- Carries the friction disc of a holding brake on a motor shaft: locked in rotation, free to slide 0.15 mm when new and 0.3 mm when worn.
- Datum: a shoulder on the shaft. The hub seats on it and is held by a circlip 16 mm behind it.
- Shaft seat: 20.01 mm, with a parallel key 6 × 6 × 12 mm whose top is 12.5 mm from the axis.
- The disc is a pressed friction material with a boss of 40.6 mm outside. It overlaps the hub from 6.5 to 16 mm behind the shoulder, and the first 1.5 mm of its bore is a lead-in.
- At assembly the hub enters the disc blind, rear end first.
- Torque up to 8 Nm when the brake slips; up to 4000 rpm when released. Little play wanted.
- Dry, inside a sealed motor. 20,000 needed each year.

The friction material is the weak partner, so the torque is spread over twelve teeth, 32 mm at the root and 35.5 mm at the tip. Allowing for lead-ins, about 6.4 mm engage at full depth. At 8 Nm the flanks carry about 470 N on 120 mm², or 4 MPa.

Teeth, keyway and lead-ins all run along the axis, so the hub is pressed and sintered, and only the bore is ground. At 20.00 mm it is a light press on the seat; the key carries the torque.

The keyway ends 12.8 mm from the axis and leaves 3.1 mm to the tooth root. A tooth stands over each of its corners, where the stress gathers.

The rear of the teeth is chamfered over 1.5 mm to find the disc. The bore has a 0.5 mm lead-in at the front, the end that goes onto the shaft first.

The part in FreeCAD (millimetres):

```python
"""Brake hub.

Origin on the axis at its rear end; +z points to the front, which seats on the shaft's shoulder at z = 16.
"""

import FreeCAD as App
import Part
from FreeCAD import Vector
from math import cos, radians, sin, sqrt, tan

LEAD = 0.5                      # lead-in chamfers
SPLINE_TEETH, SPLINE_ROOT_D, SPLINE_TIP_D, SPLINE_FLANK = 12, 32, 35.5, 20
SPLINE_LEAD = 1.5
HUB_BORE = 20
HUB_L = 16
HUB_KEY = dict(w=6, length=12, seat=3.5, room=2.8)          # DIN 6885 A
KEYWAY_R = 0.4


def polar(r, angle):
    return r * cos(radians(angle)), r * sin(radians(angle))


def turned(points, angle):
    c, s = polar(1, angle)
    return [(p[0] * c - p[1] * s, p[0] * s + p[1] * c, *p[2:]) for p in points]


def slope(height, angle):
    return height * tan(radians(angle))


def outline(points):
    """A closed outline through (u, v, corner radius)."""
    corners = [Vector(u, v, 0) for u, v, radius in points]
    arcs = []
    for i, corner in enumerate(corners):
        radius = points[i][2]
        before = (corners[i - 1] - corner).normalize()
        after = (corners[(i + 1) % len(corners)] - corner).normalize()
        half = before.getAngle(after) / 2
        reach = radius / tan(half)
        middle = (before + after).normalize() * (radius / sin(half) - radius)
        arcs.append((corner + before * reach, corner + middle, corner + after * reach))
    edges = []
    for i, arc in enumerate(arcs):
        edges.append(Part.Arc(*arc).toShape())
        edges.append(Part.makeLine(arc[2], arcs[(i + 1) % len(arcs)][0]))
    return Part.Face(Part.Wire(edges))


def keyway_points(key, bore):
    """A keyway on +x with round corners; it begins inside the bore."""
    start, end, w = bore / 2 - 2, bore / 2 + key["room"], key["w"] / 2 + 0.015
    return [(start, -w, KEYWAY_R), (end, -w, KEYWAY_R), (end, w, KEYWAY_R), (start, w, KEYWAY_R)]


def spline_points(play=0, room=0):
    """The hub's teeth, or with play and room the disc's bore; a tooth stands over each corner of the keyway."""
    root, tip, middle = SPLINE_ROOT_D / 2, SPLINE_TIP_D / 2, (SPLINE_ROOT_D + SPLINE_TIP_D) / 4
    half = lambda r: slope(middle, 90 / SPLINE_TEETH) + play - slope(r - middle, SPLINE_FLANK)
    flank = [(sqrt(r ** 2 - half(r) ** 2), half(r), 0.3) for r in (tip + room, root + room)]
    tooth = [(x, -y, r) for x, y, r in flank[::-1]] + flank
    return [p for k in range(SPLINE_TEETH) for p in turned(tooth, (k + 0.5) * 360 / SPLINE_TEETH)]


tip, land = SPLINE_TIP_D / 2 - 0.2, HUB_BORE / 2 + 0.1

hub = outline(spline_points()).extrude(Vector(0, 0, HUB_L))
hub = hub.cut(Part.makeCylinder(HUB_BORE / 2, HUB_L))
hub = hub.cut(outline(keyway_points(HUB_KEY, HUB_BORE)).extrude(Vector(0, 0, HUB_L)))

spline_lead = Part.makeCylinder(tip + 1, SPLINE_LEAD).cut(Part.makeCone(tip - SPLINE_LEAD - 0.3, tip, SPLINE_LEAD))
hub = hub.cut(spline_lead)
hub = hub.cut(Part.makeCone(land, land + LEAD, LEAD, Vector(0, 0, HUB_L - LEAD)))

result = hub
Part.show(result)
```
